It holds the wound stator and rear bearing of a gimbal motor, and leads 85 W from the winding into the housing. Heights run forward from the housing's inner floor.

- Housing: 42 mm bore, of which 2 mm is free; six M3 screws on 52 mm from 0°, entering 5.6 mm; eight bosses on 70 mm from 0°, with M5 threads that must be closed. An overlong screw may come 4 mm through.
- Stator: 82 mm bore with a flat 40.2 mm from the axis at 0°; from 1 to 25.5 mm.
- Bearing: 30 x 42 x 7, from 3 to 10 mm, standing 0.2 mm proud under a plate with six M2.5 screws on 49 mm from 30°, entering up to 5.8 mm.
- Anchor key: 3.8 mm wide, 1 mm high, at 90°, in the housing bore.
- Three 2 mm leads pass forward and back again between the bosses.

Loads: 8.5 N m; 147 N on the bearing. Up to 80 °C at the floor. 800 a year.

Heat sets the shape: eight spokes, 8 mm wide and 9.8 mm deep, each stand on one of the housing's bosses. They also close the M5 threads, with 5.5 mm holes 4 mm deep for overlong screws. The windows between them pass the leads.

It is 6061, for its conduction, turned from bar. The stator's seat and the bearing's seat are cut in one chucking, because they set the air gap.

The stator is bonded on an 81.9 mm sleeve against a 1 mm flange. The sleeve is about 2 mm thick, and a flat keeps the stack from turning. There the wall falls to 1.15 mm.

The bearing is pressed into 41.99 mm against a shoulder. Warm aluminium loosens that fit, so the seat ends 0.2 mm short and the plate can clamp the ring. A 41.96 mm spigot centres the carrier, and a 4 mm slot in it takes the key. Six M3 screws at about 1.6 kN, with a friction of only 0.1 for the pasted faces, grip 6 × 1,600 × 0.1 × 0.026 = 25 N m, against 8.5.

The part in CadQuery (millimetres):

```python
"""Stator carrier, built about Z with +Z forward.

z = 0 is the housing's rear mounting face; the inner floor, from which the brief's heights run, is at z = PAD = 6.5.
"""

import math
import cadquery as cq

PITCH = {2: 0.4, 2.5: 0.45, 3: 0.5, 5: 0.8}
DRILL_POINT = 118
EDGE, LEAD_IN = 0.2, 0.5
SLIP = 0.04
PRESS = 0.01
PILOT_D = 42
PAD = 6.5
MOUNTS = 8
MOUNT_PCD = 70
SMALL_M = 2.5
REAR_BEARING, REAR_BEARING_Z = (30, 42, 7, 33.6, 38.4), 9.5  # 6806
REAR_SEAT, BEARING_W = REAR_BEARING[1:3]
REAR_BEARING_TOP = REAR_BEARING_Z + BEARING_W
RETAINER_SCREWS = 6
RETAINER_PCD = 49
RETAINER_GAP, RETAINER_TAP, RETAINER_DRILL = 0.2, 6.6, 7.4  # the ring stands proud of the carrier, so that the retainer springs on it
STATOR_BORE = 82
KEY_FLAT = 40.2
STACK_Z = 7.5
CLIP_ANGLE = 270
CARRIER_D, CARRIER_FLANGE_D, CARRIER_TOP = STATOR_BORE - 0.1, 84, 32.7
CARRIER_CUP_D, CARRIER_WEB, SHOULDER_D, SPIGOT = 78, REAR_BEARING_TOP - RETAINER_GAP, 39, 2
CARRIER_SPOKES = (MOUNTS, 58, 77, 8, 4.5)  # count, inner and outer diameter, spoke, corner radius
CARRIER_SCREWS, CARRIER_PCD, CARRIER_M, CARRIER_TAP, CARRIER_DRILL = 6, 52, 3, 6.5, 7.5
TIP_ROOM_D, TIP_ROOM = 5.5, 4  # room in each spoke for the tip of a mounting screw that is too long
KEY_W = 4
KEY_H = 1.3


def polar(r, angle):
    return r * math.cos(math.radians(angle)), r * math.sin(math.radians(angle))


def circle_of(diameter, count, start=0):
    return [polar(diameter / 2, start + 360 * k / count) for k in range(count)]


MOUNT_HOLES = circle_of(MOUNT_PCD, MOUNTS)
CARRIER_HOLES = circle_of(CARRIER_PCD, CARRIER_SCREWS)
RETAINER_HOLES = circle_of(RETAINER_PCD, RETAINER_SCREWS, CLIP_ANGLE)


def chamfered(corners):
    """The corners of a closed section, with each chamfer opened into its two ends."""
    points = []
    for k, (d, z, *size) in enumerate(corners):
        for other in (corners[k - 1], corners[(k + 1) % len(corners)]) if size else ():
            part = size[0] / math.hypot((other[0] - d) / 2, other[1] - z)
            points.append((d + (other[0] - d) * part, z + (other[1] - z) * part))
        points += [] if size else [(d, z)]
    return points


def section(corners):
    return cq.Workplane("XZ").polyline([(d / 2, z) for d, z in chamfered(corners)]).close()


def drill_cone(d):
    return d / 2 / math.tan(math.radians(DRILL_POINT / 2))


def blind_thread(m, tapped, drilled):
    """A tapped hole from z = 0 downward, with its tap drill running on to a point."""
    core = m - PITCH[m]
    corners = [(0, 0), (m, 0), (m, -tapped), (core, -tapped), (core, -drilled), (0, -drilled - drill_cone(core))]
    return section(corners).revolve(360, (0, 0, 0), (0, 1, 0)).val()


def from_front(z):
    return cq.Plane((0, 0, z), (1, 0, 0), (0, 0, 1))


def from_rear(z):
    return cq.Plane((0, 0, z), (1, 0, 0), (0, 0, -1))


def at(holes, face, hole):
    return cq.Workplane(face).pushPoints(holes).eachpoint(lambda loc: hole.moved(loc), True)


def spoke_windows(count, inner, outer, spoke, corner):
    """The windows between straight spokes, of which one lies along +X."""
    return (
        cq.Sketch()
        .circle(outer / 2)
        .circle(inner / 2, mode="s")
        .parray(outer / 2, 0, 360, count)
        .rect(outer, spoke, mode="s")
        .reset()
        .vertices()
        .fillet(corner)
        .reset()
    )


CARRIER = [(SHOULDER_D, PAD - SPIGOT, EDGE), (PILOT_D - SLIP, PAD - SPIGOT, 0.3), (PILOT_D - SLIP, PAD), (CARRIER_FLANGE_D, PAD, EDGE), (CARRIER_FLANGE_D, STACK_Z, EDGE),
           (CARRIER_D, STACK_Z), (CARRIER_D, CARRIER_TOP, LEAD_IN), (CARRIER_CUP_D, CARRIER_TOP, EDGE), (CARRIER_CUP_D, CARRIER_WEB),
           (REAR_SEAT - PRESS, CARRIER_WEB, LEAD_IN), (REAR_SEAT - PRESS, REAR_BEARING_Z), (SHOULDER_D, REAR_BEARING_Z, EDGE)]
CARRIER_FLAT = KEY_FLAT - 0.05

windows = cq.Workplane("XY").placeSketch(spoke_windows(*CARRIER_SPOKES)).extrude(CARRIER_WEB)
flat = cq.Workplane("XY", origin=(CARRIER_FLAT, 0, STACK_Z)).box(CARRIER_D, CARRIER_D, CARRIER_TOP, centered=(False, True, False))
keyway = cq.Workplane("XY", origin=(0, 0, PAD - SPIGOT)).box(KEY_W, PILOT_D, KEY_H, centered=(True, False, False))
tip_rooms = cq.Workplane(from_rear(PAD)).pushPoints(MOUNT_HOLES).circle(TIP_ROOM_D / 2).extrude(-TIP_ROOM)

carrier = (
    section(CARRIER)
    .revolve(360, (0, 0, 0), (0, 1, 0))
    .cut(windows)
    .cut(flat)
    .cut(keyway)
    .cut(tip_rooms)
    .cut(at(CARRIER_HOLES, from_rear(PAD), blind_thread(CARRIER_M, CARRIER_TAP, CARRIER_DRILL)))
    .cut(at(RETAINER_HOLES, from_front(CARRIER_WEB), blind_thread(SMALL_M, RETAINER_TAP, RETAINER_DRILL)))
)

result = carrier
```
